The rear of a 620 g floor robot trails on two small rollers in its underside. Datum: the middle of the roller's pin.

- Pin: fixed steel, 2 mm thick and 24 mm long, 10 mm above the floor. It rests in saddles whose inner faces are 14 mm apart.
- The arch above leaves 11.2 mm of radius round the pin.
- Each roller carries 1.3 N and turns at up to 200 rpm. When the robot turns, the roller is also dragged a little sideways.
- It crosses tile joints and meets dust and hair. It gets no grease after assembly.
- It must not scratch wooden floors.
- Two per robot: 200,000 a year.

At 1.3 N strength doesn't matter, but low friction on steel and a harmless surface do. Polypropylene gives both without grease.

The pin's height makes the roller 20 mm across. It is 12 mm wide, which leaves 1 mm to the saddle at each end. The tread is a barrel: the ends are 2 mm smaller than the middle, so the roller touches the floor at its crown. No edge digs in when it is dragged sideways or crosses a joint.

The mould parts at the crown, where the shape is widest. Each half forms one side with its pocket, and a web of 1.8 mm is left between hub and tread. The bore comes from both ends as well. A lead-in 0.3 mm deep opens each mouth to 2.93 mm; behind it the bore is 2.32 mm wide and narrows to 2.2 mm in the middle, so it turns freely on the pin in spite of the draft.

CAD program (CadQuery, mm):

```python
"""Roller. The origin is the middle of the pin, whose axis is drawn upright, along z; in the robot it lies level."""

from math import radians, tan
import cadquery as cq

RIB_DRAFT = 0.6
PIN_D = 2
RUN = 0.25
ROLLER_D = 20
ROLLER_W = 12


def lean(height, draft):
    """How far a drafted face moves over a height."""
    return height * tan(radians(draft))


def bore(body, z0, z1, d, lead=0.3, draft=RIB_DRAFT):
    """A hole that opens at z0 with a lead-in and narrows toward z1."""
    depth, past = abs(z1 - z0), lead + 0.1
    start = cq.Vector(0, 0, z0)
    inward = cq.Vector(0, 0, 1 if z1 > z0 else -1)
    hole = cq.Solid.makeCone(d / 2, d / 2 - lean(depth, draft), depth, start, inward)
    mouth = cq.Solid.makeCone(d / 2 + lead, d / 2 + lead - past, past, start, inward)
    return body.cut(cq.Workplane(obj=hole)).cut(cq.Workplane(obj=mouth))


r, half, hub = ROLLER_D / 2, ROLLER_W / 2, 2.7

roller = (
    cq.Workplane("XZ")
    .moveTo(0, -half)
    .lineTo(r - 1, -half)
    .threePointArc((r, 0), (r - 1, half))
    .lineTo(0, half)
    .close()
    .revolve(360, (0, 0, 0), (0, 1, 0))
)

groove = (
    cq.Workplane("XZ")
    .polyline([(hub, half), (hub + 0.1, 0.9), (r - 2.5, 0.9), (r - 2.4, half)])
    .close()
    .revolve(360, (0, 0, 0), (0, 1, 0))
    .faces("<Z")
    .edges()
    .fillet(0.5)
)
roller = roller.cut(groove).cut(groove.mirror("XY"))

for s in (1, -1):
    roller = bore(roller, s * half, 0, PIN_D + RUN + 0.08)

result = roller
```
